The right rear flank of a floor-cleaning robot needs a cover that stands 8 mm proud of the body, level with the rear cover that it meets 95 mm right of the centreline. Heights are from the floor and lengths from the drive axle: the body shell is 255 mm out at 215 mm height and leans in by 4.4 degrees; the frame's outer face, 205 mm out, has rubber grommets with 11 mm bores 20 mm behind the axle at 215 mm and 50 mm ahead at 440 mm; a plate at 630 mm takes an M4 screw 195 mm out and 24 mm behind; and a lit strip starts at 620 mm, from 85 mm behind. It also seats a sensor plate of 87 × 49 × 1.5 mm, with two 24 mm bosses 30 mm apart, 66 mm behind the axle at 251 mm, and takes knocks from doors and trolleys; 4,000 a year.

At 4,000 a year a mould pays, and ABS takes knocks well. The panel is a shallow tray with a 3 mm wall and an outer edge rounded by 7 mm. Its rim comes back to the body shell and stops 0.3 mm short of it, so the step looks solid but the parts do not rub.

Two pegs point straight at the frame and are pushed into its grommets. They are 11.6 mm across at the tip, so the 11 mm rubber bores grip them without rattle. They are hollow, to keep sink marks off the skin, but as drawn they miss that: with 0.6 degrees of draft inside and out, their walls grow from 1.8 mm at the tip to 3.0 mm (lower peg) and 2.7 mm (upper peg) at the 3 mm skin, where 60% of the skin, 1.8 mm, is the usual limit. Before the mould is cut, the bores must become 9 mm at the tip and both drafts 0.25 degrees, polished along the pull; the walls then grow from 1.3 mm to no more than 1.8 mm. One upright screw through a tab at the top then stops the panel from sliding off its pegs.

Pegs, sensor opening and the 1.5 mm recess for the sensor plate all follow the mould's sideways pull. Only the screw hole lies across it, and that is drilled.

The model, in FreeCAD:

```python
"""Right panel."""

import math

import FreeCAD as App
import Part
from FreeCAD import Vector

WALL, TAPER, DRAFT = 3, 4.4, 1
FOOT_Z = 215
SEAM_Z = 636
TIP_Z = 152
BODY_SIDES = [(0, -351, -90, 900), (255, 10, 0, 3500), (0, 189, 90, 700), (-255, 10, 180, 3500)]
BODY_CORNERS = [108, 180, 180, 108]
PANEL_PROUD, PANEL_GAP, PANEL_END_X, BAND_Z, BAND_Y = 8, 0.3, 95, 620, 82
PANEL_EDGE = [(18, TIP_Z + 2, 55), (260, TIP_Z + 2), (260, BAND_Z), (BAND_Y + 2, BAND_Z, 14), (BAND_Y - 16, SEAM_Z, 22), (-102, SEAM_Z, 42), (-191, 476, 62)]
SONAR_Z = 251
SONAR_PITCH = 30
PLATE_T = 1.5
PLATE = (88, 50, 14)
PLATE_SPOTS = {"rear": (250, 66)}
FRAME_X = 205
CROWN_Z = 630
PANEL_TABS = [(s * 195, 24) for s in (1, -1)]
PANEL_PEGS = [(20, 215), (-50, 440)]
PEG_D = 12


def tan(degrees):
    return math.tan(math.radians(degrees))


def level(z):
    """Sketch plane (x, y) that looks up."""
    return App.Placement(Vector(0, 0, z), App.Rotation())


def across(x):
    """Sketch plane (y, z) that looks along +x."""
    return App.Placement(Vector(x, 0, 0), App.Rotation(Vector(0, 1, 0), Vector(0, 0, 1), Vector(1, 0, 0), "ZXY"))


def facing(y):
    """Sketch plane (x, z) that looks forward, along -y."""
    return App.Placement(Vector(0, y, 0), App.Rotation(Vector(1, 0, 0), Vector(0, 0, 1), Vector(0, -1, 0), "ZXY"))


def box(u0, u1, v0, v1, r=0):
    return [(u0, v0, r), (u1, v0, r), (u1, v1, r), (u0, v1, r)]


def pad(w, h, r=0, at=(0, 0)):
    return box(at[0] - w / 2, at[0] + w / 2, at[1] - h / 2, at[1] + h / 2, r)


def stadium(w, h, at=(0, 0), grow=0):
    """Lines and arcs of a slot that lies along u, offset outward by grow."""
    left, right = Vector(at[0] - (w - h) / 2, at[1], 0), Vector(at[0] + (w - h) / 2, at[1], 0)
    up = Vector(0, h / 2 + grow, 0)
    return [(left - up, right - up, None, 0), (right - up, right + up, right, 180), (right + up, left + up, None, 0), (left + up, left - up, left, 180)]


def polygon_runs(corners, grow=0):
    """Lines and arcs (start, end, centre, sweep) of a polygon (u, v, corner radius), offset outward by grow."""
    points = [Vector(c[0], c[1], 0) for c in corners]
    if sum(a.cross(b).z for a, b in zip(points, points[1:] + points[:1])) < 0:
        return polygon_runs(corners[::-1], grow)
    arcs = []
    for k, point in enumerate(points):
        a = (point - points[k - 1]).normalize()
        b = (points[(k + 1) % len(points)] - point).normalize()
        turn = math.atan2(a.cross(b).z, a.dot(b))
        out_a, out_b = Vector(a.y, -a.x, 0), Vector(b.y, -b.x, 0)
        p = point + (out_a + out_b) * (grow / (1 + out_a.dot(out_b)))
        r = corners[k][2] if len(corners[k]) > 2 else 0
        r = math.copysign(r, turn) + grow if r else 0
        reach = r * math.tan(turn / 2)
        arcs.append((p - a * reach, p + b * reach, p - a * reach - out_a * r, math.degrees(turn)))
    runs = [run for arc, after in zip(arcs, arcs[1:] + arcs[:1]) for run in (arc, (arc[1], after[0], None, 0))]
    return [run for run in runs if (run[1] - run[0]).Length > 1e-6]


def plan_runs(sides, corners, grow=0):
    """The same for a plan of crowned sides that are joined by tangent corner arcs."""
    circles = []
    for x, y, heading, r in sides:
        angle = math.radians(heading)
        circles.append((Vector(x - r * math.cos(angle), y - r * math.sin(angle), 0), r))
    joins = []
    for (c1, r1), (c2, r2), r in zip(circles, circles[1:] + circles[:1], corners):
        span, way = (c2 - c1).Length, (c2 - c1).normalize()
        along = (span ** 2 + (r1 - r) ** 2 - (r2 - r) ** 2) / (2 * span)
        centre = c1 + way * along + Vector(-way.y, way.x, 0) * math.copysign(math.sqrt((r1 - r) ** 2 - along ** 2), r)
        joins.append((centre, r, (centre - c1).normalize(), (centre - c2).normalize()))
    arcs = [arc for circle, before, join in zip(circles, joins[-1:] + joins, joins) for arc in ((*circle, before[3], join[2]), join)]
    return [(c + a * (r + grow), c + b * (r + grow), c, math.degrees(math.atan2(a.cross(b).z, a.dot(b)))) for c, r, a, b in arcs]


def rim(runs, z=0):
    up = Vector(0, 0, z)
    edges = []
    for a, b, c, sweep in runs:
        if sweep:
            middle = c + App.Rotation(Vector(0, 0, 1), sweep / 2).multVec(a - c)
            edges.append(Part.Arc(a + up, middle + up, b + up).toShape())
        else:
            edges.append(Part.makeLine(a + up, b + up))
    return Part.Wire(edges)


def shape(plane, corners, grow=0):
    """A polygon with rounded corners, as a face on the plane."""
    return Part.Face(rim(polygon_runs(corners, grow))).transformed(plane.toMatrix())


def frustum(low, z0, high, z1):
    """The solid between two offsets of one outline: planes and cones only."""
    faces = [Part.Face(rim(low, z0)), Part.Face(rim(high, z1))]
    up0, up1 = Vector(0, 0, z0), Vector(0, 0, z1)
    for (a, b, centre, sweep), (p, q, _, _) in zip(low, high):
        a, b, p, q = a + up0, b + up0, p + up1, q + up1
        if sweep:
            faces.append(Part.makeLine(a, p).revolve(centre, Vector(0, 0, math.copysign(1, sweep)), abs(sweep)))
        else:
            faces.append(Part.Face(Part.makePolygon([a, b, q, p, a])))
    return Part.makeSolid(Part.makeShell(faces))


def drafted(plane, corners, depth, draft=DRAFT, grow=0):
    """A polygon drawn depth along the plane's normal, narrowing by the draft angle as it goes."""
    low, high = polygon_runs(corners, grow), polygon_runs(corners, grow - abs(depth) * tan(draft))
    return frustum(low, 0, high, depth).transformed(plane.toMatrix())


def pin(x, spot, d, depth, draft=DRAFT):
    """A round boss or core pin along x, d across at its start, that narrows as it goes."""
    return Part.makeCone(d / 2, d / 2 - abs(depth) * tan(draft), abs(depth), Vector(x, *spot), Vector(math.copysign(1, depth), 0, 0))


def body_plan(z, grow=0):
    return plan_runs(BODY_SIDES, BODY_CORNERS, grow - (z - FOOT_Z) * tan(TAPER))


def body(grow=0, z0=120, z1=690):
    return frustum(body_plan(z0, grow), z0, body_plan(z1, grow), z1)


def body_plane(x, y, z, grow=0):
    """The plane that touches the body nearest to x, y at height z."""
    spot = Vector(x, y, z)
    start, _, centre, _ = min(body_plan(z, grow), key=lambda run: rim([run], z).distToShape(Part.Vertex(spot))[0])
    radius = (start - centre).Length
    centre = centre + Vector(0, 0, z)
    out = (spot - centre).normalize()
    x_dir, z_dir = Vector(-out.y, out.x, 0), (out + Vector(0, 0, tan(TAPER))).normalize()
    return App.Placement(centre + out * radius, App.Rotation(x_dir, z_dir.cross(x_dir), z_dir, "ZXY"))


def patch_plane(kind, side):
    x, y = PLATE_SPOTS[kind]
    return body_plane(side * x, y, SONAR_Z, PANEL_PROUD)


def patch_seat(kind, side):
    """The shallow recess that takes a sensor plate, sunk along the axis on which its steel leaves."""
    plane, grow = patch_plane(kind, side), PANEL_PROUD
    w, h, r = PLATE
    floor = body(grow - PLATE_T)
    plate = drafted(plane * level(-14), pad(w - 0.6, h - 0.6, r), 20).common(body(grow)).cut(floor)
    seen = plate.optimalBoundingBox(True, True)
    outline = box(seen.YMin, seen.YMax, seen.ZMin, seen.ZMax, r - 1.5)
    return shape(across(seen.XMin - 2), outline, 0.25).extrude(Vector(seen.XLength + 4, 0, 0)).cut(floor)


def screw_tab(at, heading, seat, spread, t=2.4):
    """A tab on the crown plate: flat under the screw as far as seat, then thickening toward the wall that carries it."""
    profile = shape(facing(80), [(-7, 0), (seat, 0), (100, -1.2), (100, t + 1.2), (seat, t), (-7, t)])
    plan = shape(level(-5), [(-7, -8, 4), (100, -8 - spread), (100, 8 + spread), (-7, 8, 4)])
    tab = profile.extrude(Vector(0, -160, 0)).common(plan.extrude(Vector(0, 0, 10)))
    return tab.transformed(App.Placement(Vector(*at, CROWN_Z), App.Rotation(Vector(0, 0, 1), heading)).toMatrix())


def panel_form(side, grow=0):
    """A side panel as a solid with its rounded edge; with grow = -WALL, the room inside."""
    form = shape(across(side * (PANEL_END_X - 20)), PANEL_EDGE, grow).extrude(Vector(side * 220, 0, 0))
    form = form.common(body(PANEL_PROUD + grow)).Solids[0]
    skin = [e for f in form.Faces if isinstance(f.Surface, Part.Cone) for e in f.Edges]
    edges = [e for e in skin if sum(e.isSame(other) for other in skin) == 1 and side * e.CenterOfMass.x > PANEL_END_X - 19]
    return form.makeFillet(7 + grow, edges)


def sonar_window(plane):
    """Clearance in a shell for a pair of sensors, drawn along the axis on which its steel leaves."""
    at, z_dir = plane.Base, plane.Rotation.multVec(Vector(0, 0, 1))
    spot = at - z_dir * 3
    depth = -math.copysign(34, z_dir.x)
    depth = abs(depth) if z_dir.x < 0 else -abs(depth)
    w, h = SONAR_PITCH + 33, 31
    low = stadium(w, h, (spot.y, spot.z))
    high = stadium(w, h, (spot.y, spot.z), -abs(depth) * tan(DRAFT))
    return frustum(low, 0, high, depth).transformed(across(at.x + math.copysign(15, at.x)).toMatrix())


side = -1

panel = panel_form(side).cut(panel_form(side, -WALL)).cut(body(PANEL_GAP))
panel = panel.cut(Part.makeBox(2 * PANEL_END_X, 1000, 1000, Vector(-PANEL_END_X, -500, 0)))

# screw tab and locating pegs
tab_spot = PANEL_TABS[side < 0]
panel = panel.fuse(screw_tab(tab_spot, 90 - 90 * side, 8.5, 30).common(body(PANEL_PROUD - 2))).removeSplitter()
for spot in PANEL_PEGS:
    peg = pin(side * (FRAME_X - 4), spot, PEG_D - 0.4, side * 75, -0.6).common(body(PANEL_PROUD - WALL / 2))
    core = pin(side * (FRAME_X - 4), spot, PEG_D - 4, side * 75, 0.6).common(body(PANEL_PROUD - WALL))
    panel = panel.fuse(peg).removeSplitter().cut(core)

for cut in [patch_seat("rear", side), sonar_window(patch_plane("rear", side))]:
    panel = panel.cut(cut)
panel = panel.cut(Part.makeCylinder(4.5 / 2, 3, Vector(*tab_spot, CROWN_Z)))

result = panel.removeSplitter()
Part.show(result)
```
